- Middle reduction of a small servo, free on a fixed 1.2 mm steel pin. The pin stands on a fixed tower, whose top is the datum and the gear's seat.
- Tower: radius 1.4 mm down to z −2.35, widening to 2.45 at z −3.4 and below.
- Driver: nylon pinion, 9 teeth, module 0.35, 20°, shift +0.4, 7.525 mm away, z −4.25 to −2.15. Its own wheel lies just below and can rise to z −4.0. Reduction 34:9.
- Driven: glass-filled nylon wheel, 34 teeth, module 0.35, shift −0.4, same distance and side, z 1.85 to 5.05. Reduction 34:9. Below it, on its axis, is a toothed hub of radius 4.15 mm.
- A fixed boss at z 5.3 limits it; 0.25 mm of end play is wanted.
- 36 mN m at stall, 810 rpm, greased.
- 50,000 of them each year.

The tower stands where this gear's hub would be, so the gear becomes a bell. The wheel is at the bottom, a hollow cone passes over the tower, and the small gear sits on top. The hollow keeps 0.2 mm from the tower on the radius.

Outside, the neighbour's hub leaves 7.525 − 4.15 = 3.37 mm. The bell is 3.1 mm in radius at its foot and 2.3 mm at its top, with a fillet at the wheel.

Acetal is unlike the nylons on both sides and keeps its size in damp air. The upper teeth take 36 / 1.575 = 23 N, so they get the full 3.2 mm of the driven wheel's face, plus 0.45 mm below it for float. The lower wheel needs only 1.2 mm.

The bore is 1.23 mm and 5.05 mm long, all of it above the tower, which steadies the wheel hanging below. Three pin gates feed the wheel evenly.

The part in CadQuery (millimetres):

```python
"""Second gear. It is built up from the underside of its lower wheel: z = 0 here lies 3.8 mm below the tower's top.

The levels among the constants, such as PLATE_Z and TOWER_TOP, count from the base of the servo.
"""

import math
import cadquery as cq

ROOT_R = 0.3
MESH_2 = (9, 34, 0.35, 0.4, 0.95, 0.95, 0.04)
MESH_3 = (9, 34, 0.35, 0.4, 0.95, 0.95, 0.04)
PRESSURE_ANGLE = 20.0


def pinion_tip_r(mesh):
    return (mesh[0] / 2 + mesh[3] + mesh[4]) * mesh[2]


def wheel_tip_r(mesh):
    return (mesh[1] / 2 - mesh[3] + mesh[5]) * mesh[2]


PLATE_Z = 14.4
THRUST_H = 0.15
END_PLAY = 0.25
GEAR_GAP, OUTPUT_GAP = END_PLAY + 0.2, 0.3  # over a gear that floats, and over the output, which does not
FACE_1, FACE_2, FACE_3, FACE_4 = 0.8, 1.2, 3.2, 3.7
GEAR_1_Z = PLATE_Z + THRUST_H
GEAR_2_Z = GEAR_1_Z + FACE_1 + GEAR_GAP
GEAR_3_Z = GEAR_2_Z + FACE_2 + GEAR_GAP
WHEEL_3_Z = GEAR_3_Z + FACE_4 + OUTPUT_GAP
GEARS_TOP = WHEEL_3_Z + FACE_3
SHORT_PIN = (1.2, 10.0)
PIN_PLAY = 0.03
PIN_LEAD_IN = 0.2
TOWER_R, TOWER_TOP_R, TOWER_EAVE_Z, TOWER_NECK_Z, TOWER_TOP = 2.45, 1.4, 16.2, 17.25, 19.6
BELL_R, BELL_TOP_R, BELL_GAP = 3.1, 2.3, 0.2


def polar(r, angle):
    return (r * math.cos(math.radians(angle)), r * math.sin(math.radians(angle)))


def turned(points):
    """A closed run of straight lines in the side view, revolved about the z axis."""
    return cq.Workplane("XZ").polyline(points).close().revolve(360, (0, 0, 0), (0, 1, 0))


def spur(teeth, module, shift, tip, backlash, first, z):
    """Involute teeth with round roots at height z; one tooth points along the angle first."""
    alpha, r = math.radians(PRESSURE_ANGLE), module * teeth / 2
    base, root = r * math.cos(alpha), r - module * (1.25 - shift)
    foot = max(base, root + 0.2 * module)
    thick = module * (math.pi / 2 + 2 * shift * math.tan(alpha)) - backlash / 2

    def flank(radius, at, side):
        roll = math.acos(base / radius)
        half = thick / (2 * r) + math.tan(alpha) - alpha - math.tan(roll) + roll
        return polar(radius, at + side * math.degrees(half))

    step, mid = 360 / teeth, (foot + tip) / 2
    profile = cq.Workplane("XY", origin=(0, 0, z)).moveTo(*flank(foot, first, -1))
    for k in range(teeth):
        a = first + k * step
        profile = (
            profile.threePointArc(flank(mid, a, -1), flank(tip, a, -1))
            .threePointArc(polar(tip, a), flank(tip, a, 1))
            .threePointArc(flank(mid, a, 1), flank(foot, a, 1))
            .threePointArc(polar(root, a + step / 2), flank(foot, a + step, -1))
        )
    return profile.close()


def pinion(mesh, toward, z):
    """The small gear of a mesh, with a tooth toward its wheel."""
    return spur(mesh[0], mesh[2], mesh[3], pinion_tip_r(mesh), mesh[6], toward, z)


def wheel(mesh, toward, z):
    """The large gear of a mesh, with a gap toward its pinion."""
    return spur(mesh[1], mesh[2], -mesh[3], wheel_tip_r(mesh), mesh[6], toward + 180 / mesh[1], z)


bell_h, roof = WHEEL_3_Z - GEAR_GAP - GEAR_2_Z, TOWER_TOP - GEAR_2_Z
eave, neck = TOWER_EAVE_Z + 0.1 - GEAR_2_Z, TOWER_NECK_Z + 0.1 - GEAR_2_Z

bell = turned([(0, FACE_2), (BELL_R, FACE_2), (BELL_TOP_R, bell_h), (0, bell_h)])
hollow = [(0, 0), (TOWER_R + BELL_GAP, 0), (TOWER_R + BELL_GAP, eave), (TOWER_TOP_R + BELL_GAP, neck), (TOWER_TOP_R + BELL_GAP, roof), (0, roof)]

body = (
    wheel(MESH_2, 0, 0)
    .extrude(FACE_2)
    .union(bell)
    .edges("%CIRCLE")
    .filter(lambda e: math.isclose(e.radius(), BELL_R, rel_tol=1e-6))
    .fillet(ROOT_R)
    .union(pinion(MESH_3, 0, bell_h).extrude(FACE_3 + GEAR_GAP))
    .cut(turned(hollow))
)

# the pin's hole runs up from the roof of the hollow
from_roof = cq.Workplane(cq.Plane(origin=(0, 0, roof), xDir=(1, 0, 0), normal=(0, 0, -1)))
result = (
    body.copyWorkplane(from_roof)
    .pushPoints([(0, 0)])
    .cskHole(SHORT_PIN[0] + PIN_PLAY, SHORT_PIN[0] + 2 * PIN_LEAD_IN, 60, GEARS_TOP - TOWER_TOP)
)
```
